A small aircraft lands on four of these, so 80,000 are needed a year. Each cushions the end of a leg on hard or rough ground and must not mark a floor or fall off.

Take the floor under the foot's centre as datum. The leg comes down leaning 27 degrees from upright, its top toward the aircraft. Its end lies 12 mm above the floor and 1 mm inboard. The last 12 mm is a spigot 11 mm across with a barb ring of 11.4 mm and one flat, 4.1 mm from its axis. The flat is parallel to the plane in which the leg leans, on the left as one looks out from the aircraft. Above that a shoulder 12.8 mm across bears on the foot. It is pushed on by hand, without glue. A hard landing presses with 50 N, and a snag pulls sideways with 30 N.

It has to stretch over a barb and cushion a landing, so it is a soft TPE moulding. The socket is 10.3 mm across at its bottom against the 11 mm spigot, so it grips all round, and a flat inside keeps the sole level.

A dome 52 mm across spreads the load on soft ground. It is hollow, with a 1.6 mm wall that thins to 1.4 mm on the shoulder and 1.2 mm at the rim, and stands on a rim 45 mm across. The wall shouldn't carry the 50 N alone, so a cross of ribs, 1 to 1.6 mm thick, carries the socket down to the floor.

The mould opens along the socket, 27 degrees off upright, and the ribs lean the same way so that they draw. The rim curls in under the dome, which would lock a hard plastic on its core. TPE strips off it.

The model, in CadQuery:

```python
"""Foot."""

import math
import cadquery as cq

SEAM_Z = 152
DRAFT = 1
LEG_X, LEG_SEAT_Z, LEG_LEAN = 80, -21.5, 27
LEG_STAGES = ((40, 19, 18.2), (82, 16.2, 15.3), (121, 13.9, 12.8))  # length from the top, upper and lower diameter
LEG_SPIGOT_D = 11
LEG_LENGTH = 133
FOOT_GRIP = 0.7
LEG_FLAT = 4.1  # from the spigot's axis; it keeps the foot's sole level
FOOT_X, FOOT_D, FOOT_SOLE_D, FOOT_H, FOOT_WAIST_H, FOOT_NECK_D, FOOT_WALL = 100 * math.sqrt(2), 52, 45, 16.5, 5.5, 15, 1.6


def tan(degrees):
    return math.tan(math.radians(degrees))


def post(d, start, end, lean=DRAFT):
    """A drafted post or core pin on the z axis, d across at its free end, wider at its start."""
    wide = d / 2 + abs(end - start) * tan(lean)
    return (
        cq.Workplane("XZ")
        .polyline([(0, start), (wide, start), (d / 2, end), (0, end)])
        .close()
        .revolve(360, (0, 0, 0), (0, 1, 0))
    )


def rib(length, root, deep, thick):
    """A drafted rib along x, from the height of its root down to its free edge."""
    grown = 2 * deep * tan(0.6)
    return (
        cq.Workplane(cq.Plane((0, 0, root), (1, 0, 0), (0, 0, -1)))
        .rect(length + grown, thick + grown)
        .extrude(deep, taper=0.6)
    )


LEG_IN_FOOT = cq.Location((LEG_X - FOOT_X, 0, SEAM_Z + LEG_SEAT_Z), (0, -LEG_LEAN, 0))


def spigot_flat(less):
    """What the flat takes off the spigot, or leaves standing in the foot's socket."""
    return (
        cq.Workplane("XY")
        .box(LEG_SPIGOT_D, 3, LEG_LENGTH, centered=(True, False, False))
        .translate((0, LEG_FLAT - less, -LEG_STAGES[-1][0] - LEG_LENGTH))
    )


def foot_dome(inset):
    r = FOOT_D / 2 - inset
    sole = (FOOT_SOLE_D / 2 - 1.3 * inset, 0)
    outline = (
        cq.Workplane("XZ")
        .bezier([sole, (r - 1, 1.5 + 0.3 * inset), (r, FOOT_WAIST_H - 2), (r, FOOT_WAIST_H)])
        .bezier([(r, FOOT_WAIST_H), (r, FOOT_WAIST_H + 5.5 - 0.6 * inset), (13, FOOT_H - inset), (0, FOOT_H - inset)])
        .lineTo(0, 0)
        .close()
    )
    # the two curves join into one, so that the dome is a single smooth face
    profile = cq.Face.makeFromWires(outline.val()).clean()
    return cq.Workplane("XZ").add(profile).revolve(360, (0, 0, 0), (0, 1, 0))


shoulder = LEG_STAGES[-1][0]
room = foot_dome(FOOT_WALL)
# a cross of ribs carries the socket to the floor; they lean with the leg, along which the mould opens
for angle, deep, thick in ((0, 38, 0.9), (90, 26, 1.1)):
    web = rib(2 * FOOT_D, -shoulder, deep, thick).rotate((0, 0, 0), (0, 0, 1), angle)
    room = room.cut(cq.Workplane(obj=web.val().moved(LEG_IN_FOOT)))

neck = post(FOOT_NECK_D - 0.6, -LEG_LENGTH - FOOT_WALL - 0.3, -shoulder)
socket = post(LEG_SPIGOT_D - FOOT_GRIP, -shoulder, -LEG_LENGTH - 0.3, 0.6).cut(spigot_flat(FOOT_GRIP / 2))

result = (
    foot_dome(0)
    .cut(room)
    .union(cq.Workplane(obj=neck.val().moved(LEG_IN_FOOT)))
    .cut(cq.Workplane(obj=socket.val().moved(LEG_IN_FOOT)))
)
```
